- Lets a mixer's head orbit but not turn, and keeps spilled liquid off the crank inside.
- Datum: underside of a fixed steel ring, on the motor axis. The ring is 2 mm thick with a 68 mm bore. Three screw heads, 7 mm across, stand on it at 42 mm radius.
- Above, a housing with a 31 mm barrel moves round a circle of 2 mm radius. It clamps the part between two flat 44 mm faces, at z = 33.5 and 36.
- Inside, weights turn at up to 27 mm radius, to z = 28.5.
- The head group's inertia is about 7.6e-5 kg m². Its twisting resonance must lie above 50 Hz, the top speed.
- Splashes of water and ethanol, 5 to 40 °C.
- 2,500 hours of running; 3,000 pieces a year.

The part must be soft sideways and stiff in twist, which a wide, thin tube is. It is a bell of chloroprene rubber, compression moulded straight onto the steel ring, so the lower joint needs no clamp.

The wall is 2.5 mm thick and 72 mm across. The large radius gives the twist stiffness, estimated at 13 N m a radian. With the given inertia that is √(13 / 7.6e-5) / 2π = 66 Hz, to be tested. It also leaves over 5 mm to the turning weights, even where the wall swings inwards.

The foot grips the ring's bore and its top face out to 37.5 mm, 1 mm short of the screw heads. A 7 mm outside radius at the shoulder spreads the bending there.

The neck is 2.5 mm thick, like the clamping gap, so only its 0.6 mm bead is squeezed. The bell is moulded on the motor axis, so the 2 mm offset strains it equally in every direction.

The part in build123d (millimetres):

```python
"""Boot. Rubber bell, vulcanised onto its ring: it shears with the orbit, keeps the head from turning and sheds spills."""

from build123d import *

MOTOR_Z = 77
BRACKET_T = 2.5
BEARING_Z = 113
HOUSING_D = 31
FLANGE_D = 44
BOOT_FOOT_R, BOOT_R, BOOT_WALL, BOOT_SHOULDER, BOOT_GAP, BOOT_BEAD = 37.5, 36, 2.5, 7, 2.5, 0.6
RING_Z, RING_T, RING_BORE = MOTOR_Z + BRACKET_T, 2, 68

neck, inner, bead = BEARING_Z - RING_Z, BOOT_R - BOOT_WALL, FLANGE_D / 2 - 2
with BuildPart() as boot:
    with BuildSketch(Plane.XZ) as profile:
        Polygon((inner - 1, 0), (RING_BORE / 2, 0), (RING_BORE / 2, RING_T), (BOOT_FOOT_R, RING_T), (BOOT_R, RING_T + 3), (BOOT_R, neck + BOOT_GAP),
                (bead + 1, neck + BOOT_GAP), (bead + 0.5, neck + BOOT_GAP + BOOT_BEAD), (bead - 0.5, neck + BOOT_GAP + BOOT_BEAD), (bead - 1, neck + BOOT_GAP),
                (HOUSING_D / 2, neck + BOOT_GAP), (HOUSING_D / 2, neck), (inner, neck), (inner, RING_T + 3), (inner - 1, RING_T), align=None)
        for corner, r in (((BOOT_R, neck + BOOT_GAP), BOOT_SHOULDER), ((inner, neck), BOOT_SHOULDER - BOOT_WALL), ((BOOT_R, RING_T + 3), 4), ((inner, RING_T + 3), 4)):
            fillet(profile.vertices().sort_by_distance(corner)[0], r)
    revolve(axis=Axis.Z)

result = boot.part
```
